A gearbox holds six of these idlers, 9,000 a year, each rolling between a sun and a fixed ring gear. The sun has 18 teeth with profile shift 0.1, the ring 72 teeth with shift 1.1; both are module 0.9 with 20° pressure angle, and the idler's centre is 20.75 mm from theirs. It turns on a 14 mm pin over a needle cage of 14 × 18 × 17 mm, between two 20 mm thrust washers set 17 mm apart. In the heavier stage the pin carries 3.2 kN in an emergency stop and the idler turns at 320 rpm on it; in the lighter stage it turns at 1,600 rpm. Lubrication is grease for life.

The bore is the needles' outer raceway, so it has to be as hard as the teeth. The gear is hobbed from 16MnCr5, carburised, and its bore ground to 18.02 mm. The flanks stay as hardened, and gears are sorted into sets by span so that the idlers of a stage share the load.

It has 27 teeth, which fit exactly between sun and ring: (72 - 18) / 2. The rim over the needles is the thin place. A profile shift of 0.5 modules moves the roots out to 22.95 mm, which leaves (22.95 - 18.02) / 2 = 2.5 mm, or 1.2 tooth depths. Without the shift it would be 2.0 mm.

The width is 16.7 mm, which gives 0.3 mm of end float between the washers.

CAD program (CadQuery, mm):

```python
"""Planet gear."""

from math import acos, cos, pi, radians, sin, tan
import cadquery as cq

SMALL_EDGE = 0.3
MODULE, PRESSURE_ANGLE, THINNING = 0.9, 20, 0.015  # the thinning widens each tooth gap on the pitch circle, for backlash
PLANET_TEETH = 27
PLANET_SHIFT = 0.5
PLANET_ROOM, PLANET_FLOAT = 17, 0.3
NEEDLE_D = 2
NEEDLE_PLAY = 0.02
PIN_D = 14
PLANET_BORE = PIN_D + 2 * NEEDLE_D + NEEDLE_PLAY


def polar(radius, angle):
    return (radius * cos(angle), radius * sin(angle))


def gap_flank(teeth, shift):
    """One involute flank of a tooth gap as (radius, angle from the gap's middle), from the inside outward."""
    pitch_radius = MODULE * teeth / 2
    base, middle = pitch_radius * cos(radians(PRESSURE_ANGLE)), pitch_radius + shift * MODULE
    width = MODULE * (pi / 2 - 2 * shift * tan(radians(PRESSURE_ANGLE))) + THINNING
    involute = lambda r: tan(acos(base / r)) - acos(base / r)
    inner = max(base, middle - 1.25 * MODULE)
    radii = [inner + (middle + 1.25 * MODULE - inner) * (k / 5) ** 1.5 for k in range(6)]
    return [(r, width / (2 * pitch_radius) + involute(r) - involute(pitch_radius)) for r in radii]


def tooth_gaps(teeth, shift, length):
    """All gaps of a spur gear. On +x the gear has a tooth."""
    flank = gap_flank(teeth, shift)
    left, right = ([polar(r, way * angle) for r, angle in flank] for way in (1, -1))
    gap = (
        cq.Workplane("XY")
        .spline(left)
        .lineTo(*right[-1])
        .spline(right[-2::-1], includeCurrent=True)
        .close()
        .extrude(length)
        .val()
    )
    return (
        cq.Workplane("XY")
        .polarArray(0, 180 / teeth, 360, teeth)
        .eachpoint(lambda loc: gap.moved(loc))
    )


planet = (
    cq.Workplane("XY")
    .circle(MODULE * (PLANET_TEETH + 2 + 2 * PLANET_SHIFT) / 2)
    .circle(PLANET_BORE / 2)
    .extrude(PLANET_ROOM - PLANET_FLOAT)
    .edges("%CIRCLE")
    .chamfer(SMALL_EDGE)
    .cut(tooth_gaps(PLANET_TEETH, PLANET_SHIFT, PLANET_ROOM))
)

result = planet
```
